- Holds apart the two cheek plates of a camera gimbal's carriage, on the axis of a pair of guide rollers.
- The cheeks' inner faces are 49.32 mm apart, set equally by two square bars elsewhere. Each cheek is 1.9 mm thick.
- At each end an M3 × 12 screw passes a 4 mm wide roller, a 1 mm shim and the cheek.
- The cheek's opening is a 3.1 mm hole, or for the upper rollers a slot of 3.2 × 3.8 mm.
- A plate lies 6.7 mm above the upper spacers' axes.
- The roll drive can push on one roller with up to about 150 N.
- 160 a year.

The screw is a roller's axle, so it needs a firm, square face behind the cheek. A 5.5 mm round bar covers the 3.8 mm slot with 0.55 mm to spare at each end inside its chamfer when the screw is mid-slot, and leaves 1.25 mm of wall round the M3 thread.

With 150 N at the roller's middle, 4.9 mm from the spacer's face, the bending is 0.74 N m. The tapped end has a section modulus of about 15 mm³, so it sees 49 MPa.

The screw uses 6.9 mm on the roller, shim and cheek, and engages 5.1 mm. The holes are 8 mm deep, so it clamps before it bottoms.

Length matters most: a spacer longer or shorter than the square bars would bow the cheeks. So aluminium bar is sawn, then faced to 49.32 mm and tapped on the lathe, with 0.3 mm chamfers.

The part in CadQuery (millimetres):

```python
"""Roller spacer."""

import cadquery as cq

SHEET = 1.9
M3 = 3
M3_DEPTH = 8
EDGE = 0.3  # chamfer on turned ends
POST_D = 5.5
YOKE_W = 61
YOKE_BAR_L = YOKE_W - 2 * SHEET
ROLLER_FLANGE = 1
ROLLER_PLAY = 0.04
ROLLER_SHIM = 1
CHEEK_Y = YOKE_BAR_L / 2 - ROLLER_PLAY - ROLLER_FLANGE - ROLLER_SHIM  # outer faces of the carriage
CARRIAGE_L = 2 * (CHEEK_Y - SHEET)
d = POST_D
length = CARRIAGE_L

post = (
    cq.Workplane("XY")
    .circle(d / 2)
    .extrude(length)
    .edges("%CIRCLE")
    .chamfer(EDGE)
    .faces(">Z")
    .workplane()
    .hole(M3, M3_DEPTH)
    .faces("<Z")
    .workplane()
    .hole(M3, M3_DEPTH)
)

result = post
```
